Each wheel of an 80 kg skid-steered robot needs an axle, 400 a year. All positions run outward from the inboard face of the inner bearing.

Two 6204 bearings, 20 × 47 × 14, sit at 0 to 14 and 22 to 36. The housing stops the inner one's outer ring inboard and the outer one's outboard. The gearbox drives through a 16 mm bore from -30 to -11, with a 5 × 5 × 18 key. The wheel hub, bore 20.02 with a 6 × 6 × 22 key, fills 36 to 70. A 5 mm washer and an M12 × 1.5 lock nut, up to 89.4, clamp it. A hub cap rests on the axle's end at 90 and is spun on by an M4 screw in its middle.

The tyre's middle is at 48. It brings 196 N of weight, 157 N sideways at a radius of 150, and up to 46 N m of torque. Splash water reaches the outer end.

Torque of 46 N m goes in through a 16 mm end, and that end decides the steel. With the key seat cut 3 mm deep, the 13 mm left see 16 × 46,000 / (π × 13³) = 107 MPa of torsion. The key presses on the seat's side with 5,750 N over 39 mm², or 147 MPa. 42CrMo4 takes both. The axle is turned, its seats are ground and the key seats milled, and zinc guards its outer end, from 36 on, from splash. The rest is masked: 8 µm of zinc would add 16 µm to a bearing seat's diameter and turn its press fit of 8 µm into 24, and it would tighten the 16 mm end in the gearbox.

A collar of 26 mm between the bearings, from 14 to 22, does two jobs. It passes side loads to either bearing, and the lock nut clamps hub and outer inner ring against it. Tipping of 27 N m bends the 20 mm section to about 35 MPa, and to less than 65 where the hub's key seat leaves 16.5 mm.

Bearing seats are 8 µm over 20 mm. Beyond them the diameter drops to 19.98 mm over the zinc, turned to 19.964 mm before it, so bearing and hub slide on easily. A relief of 9.4 mm ends the M12 thread, and the end face has an M4 thread 12 mm deep for the cap.

The part in build123d (millimetres):

```python
"""Axle. Z is its axis and points outward; the brief's zero, the inboard face of the inner bearing, lies at z = 158."""

import functools
from build123d import *

CLIP_Z = 194
HUB_END = 228
AXLE_END = 248
K5 = 0.008  # a ground bearing seat is so much over the ring's bore
AXLE = [(0, 128.5), (16, 128.5, 0.5), (16, 157), (20 + K5, 157, 0.8), (20 + K5, 172), (26, 172, 0.3), (26, 180, 0.3), (20 + K5, 180), (20 + K5, CLIP_Z - 1), (19.98, CLIP_Z),
        (19.98, HUB_END - 1, 0.8), (9.4, HUB_END - 1), (9.4, HUB_END + 2), (12, HUB_END + 2), (12, AXLE_END, 1.2), (0, AXLE_END)]
AXLE_KEYS = ((5, 5, 18, 16, 138.5), (6, 6, 22, 20, 214))  # DIN 6885: width, height, length, shaft, middle
PITCH = {2: 0.4, 3: 0.5, 4: 0.7, 5: 0.8, 6: 1.0, 8: 1.25, 12: 1.5, 16: 1.5}
KEY_DEPTH = {5: 3.0, 6: 3.5, 8: 4.0}
HANGING = (Align.CENTER, Align.CENTER, Align.MAX)


def broken(profile):
    """A turned profile as (radius, z), with its chamfers drawn out."""
    corners, out = [Vector(p[0] / 2, p[1]) for p in profile], []
    for k, (corner, given) in enumerate(zip(corners, profile)):
        ways = (corners[k - 1], corners[(k + 1) % len(corners)]) if len(given) > 2 else ()
        out += [corner + (other - corner).normalized() * given[2] for other in ways] or [corner]
    return [(p.X, p.Y) for p in out]


def turned(profile):
    with BuildPart() as body:
        with BuildSketch(Plane.XZ):
            Polygon(*broken(profile), align=None)
        revolve(axis=Axis.Z)
    return body.part


UP = (0, 0, 1)
RIGHT = (1, 0, 0)


def at(point, way=UP):
    return Plane(point, z_dir=way).location


def holes(places, d, depth):
    with Locations(*places):
        Cylinder(d / 2, depth, align=HANGING, mode=Mode.SUBTRACT)


def tapped(places, d, depth):
    """Blind threads, drilled three pitches deeper."""
    holes(places, d, depth)
    holes(places, d - PITCH[d], depth + 3 * PITCH[d])


def key_seat(key, z):
    """Where a key lies in a shaft along Z: on its +x side."""
    return Plane((key[3] / 2 - KEY_DEPTH[key[0]], 0, z), x_dir=UP, z_dir=RIGHT).location


def keyway(key, z):
    with BuildSketch(Plane(key_seat(key, z)), mode=Mode.PRIVATE) as slot:
        SlotOverall(key[2], key[0])
    extrude(slot.sketch, amount=key[1], mode=Mode.SUBTRACT)


@functools.cache
def make_axle():
    with BuildPart() as axle:
        add(turned(AXLE))
        for key in AXLE_KEYS:
            keyway(key, key[4])
        tapped([at((0, 0, AXLE_END))], 4, 12)
    return axle.part


result = make_axle()
```
